- The load-bearing plate in a walking robot's foot. Ankle, heel pivot, sole and covers are all fixed to it.
- Datum: heel at floor level; x forward, z up.
- Sole: top face at z = 37, held by 2.9 mm tapping screws at x = 30, 205 and 265, y = ±22.
- Standing on the plate's top at z = 47: two ankle blocks, 9 mm thick, with M5 threads at x = 104 and 170, y = ±20.5; and a heel post from x = 59 to 92, with M5 threads at x = 65 and 86, y = ±12.
- The covers' inside is 293 × 99 mm with 36.5 mm corners. They are held by M3 screws from the sides at x = 41, 71, 108, 183 and 258, z = 42.5.
- Load: 940 N on the toe, doubled on landing.
- Mass at the foot costs leg speed.
- 40 a year.

The side screws need a thick rim and the toe load needs depth, while the middle can be thin. I start from 10 mm 7075-T6 plate, fill the covers' outline, and mill three pockets down to a 3 mm floor. They save about 0.25 kg. Their corners have a 14 mm radius, so a large cutter does the work.

Solid bands stay under the ankle blocks and the heel post. The M5 heads are sunk into the underside, so the sole lies flat against it. The sole's screws pass through the thin pocket floors.

The weakest section is where the front pocket reaches its full width, at x = 200. There 940 N × 0.1 m = 94 N m meets a section modulus of about 590 mm³, which gives 159 MPa, or 318 on landing. 7075-T6 yields near 500. The rim is 13.4 mm wide, enough for M3 threads 8 mm deep.

The model, in build123d:

```python
"""Foot plate."""

import math
from build123d import *

X, Y, Z = Vector(1, 0, 0), Vector(0, 1, 0), Vector(0, 0, 1)
ANKLE_Z = 81
CLEAR = {2: 2.4, 2.5: 2.9, 3: 3.4, 4: 4.5, 5: 5.5, 6: 6.6, 8: 9}
SINK_D = {3: 6.2, 4: 7.5, 5: 9.2, 6: 10.8, 8: 14}
TAPPED = {2: 4.5, 2.5: 5.2, 3: 8, 4: 10, 5: 12, 6: 14.5, 8: 17}  # depth of its blind hole
HEEL_EYE = (-56, 22)  # from the ankle pivot
CROSS_HALF = 28
BLOCK_T = 9
BLOCK_SCREW_Y = 20.5
POST_SCREW_Y = 12
FOOT_L, FOOT_W, FOOT_R, ANKLE_X = 300, 106, 40, 137
SOLE_T = 37
FOOT_PLATE_T = 10
FOOT_WALL = 3.5
FOOT_SCREWS = (41, 71, 108, 183, 258)
CUT = Mode.SUBTRACT
FAR = 700


def frame(origin, z, x=None):
    """A place whose z axis points along z."""
    return Plane(origin, x_dir=x, z_dir=z).location


def across(points, y):
    return [frame((x, y, z), Y * math.copysign(1, y)) for x, z in points]


def on(place, places):
    return [place * p for p in places]


def outline(nodes, grow=0):
    """The face inside a belt laid anticlockwise round circles (u, v, radius); a negative radius is a hollow, none a corner."""
    nodes = [(n[0], n[1], (n[2] if len(n) > 2 else 0) + grow) for n in nodes]
    runs = []
    for (u0, v0, r0), (u1, v1, r1) in zip(nodes, nodes[1:] + nodes[:1]):
        way = math.atan2(v1 - v0, u1 - u0) - math.asin((r1 - r0) / math.hypot(u1 - u0, v1 - v0))
        out = Vector(math.sin(way), -math.cos(way))
        runs.append((Vector(u0, v0) + out * r0, Vector(u1, v1) + out * r1))
    edges = []
    for (a, b), (c, _) in zip(runs, runs[1:] + runs[:1]):
        edges.append(Edge.make_line(a, b))
        if (c - b).length > 1e-6:
            edges.append(Edge.make_tangent_arc(b, b - a, c))
    return Face(Wire(edges))


def box_of(u0, u1, v0, v1, r=0):
    return [(u0 + r, v0 + r, r), (u1 - r, v0 + r, r), (u1 - r, v1 - r, r), (u0 + r, v1 - r, r)]


def slab(shape, axis, a, b, mode=Mode.ADD, grow=0):
    """Extrudes an outline or a sketch from a to b along "x", "y" or "z"."""
    face = outline(shape, grow) if isinstance(shape, list) else shape
    plane, way = {"x": (Plane.YZ.offset(a), X), "y": (Plane.XZ.offset(-a), Y), "z": (Plane.XY.offset(a), Z)}[axis]
    return extrude(face.moved(plane.location), amount=abs(b - a), dir=way * math.copysign(1, b - a), mode=mode)


def post(places, diameter, z0, z1, mode=Mode.ADD):
    """A cylinder from z0 to z1 at each place."""
    with Locations(*[p * Pos(0, 0, (z0 + z1) / 2) for p in (places if isinstance(places, list) else [places])]):
        Cylinder(diameter / 2, abs(z1 - z0), mode=mode)


def holes(places, diameter, depth):
    post(places, diameter, -depth, 0, CUT)


def tapped(places, thread):
    holes(places, thread, TAPPED[thread])


def sunk(places, thread, depth, sink=None):
    """Clearance holes with counterbores for cap screws."""
    holes(places, CLEAR[thread], depth)
    holes(places, SINK_D[thread], sink or thread + 0.2)


BLOCK_X = CROSS_HALF + 0.5 + BLOCK_T


def block_screws(z):
    return [frame((way * (BLOCK_X - BLOCK_T / 2), y, z), -Z) for way in (1, -1) for y in (-BLOCK_SCREW_Y, BLOCK_SCREW_Y)]


def post_screws(z):
    return [frame((HEEL_EYE[0] + x, y, z), -Z) for x in (-16, 5) for y in (-POST_SCREW_Y, POST_SCREW_Y)]


ANKLE_AT = Pos(ANKLE_X, 0, ANKLE_Z)
SOLE_SCREWS = [Pos(x, y, SOLE_T + 3) for x in (30, 205, 265) for y in (-22, 22)]


def footprint(inset=0):
    return box_of(inset, FOOT_L - inset, inset - FOOT_W / 2, FOOT_W / 2 - inset, FOOT_R - inset)


def foot_seats(xs=FOOT_SCREWS):
    return [place for way in (1, -1) for place in across([(x, SOLE_T + FOOT_PLATE_T / 2 + 0.5) for x in xs], way * (FOOT_W / 2 - FOOT_WALL))]


with BuildPart() as plate:
    slab(footprint(FOOT_WALL + 0.05), "z", SOLE_T, SOLE_T + FOOT_PLATE_T)
    for x0, x1 in ((16, 52), (113, 160), (186, 284)):
        slab(box_of(x0, x1, -36, 36, 14), "z", SOLE_T + 3, FAR, CUT)
    sunk(on(ANKLE_AT, block_screws(SOLE_T - ANKLE_Z) + post_screws(SOLE_T - ANKLE_Z)), 5, FOOT_PLATE_T)
    holes(SOLE_SCREWS, CLEAR[3], 3)
    tapped(foot_seats(), 3)

result = plate.part
```
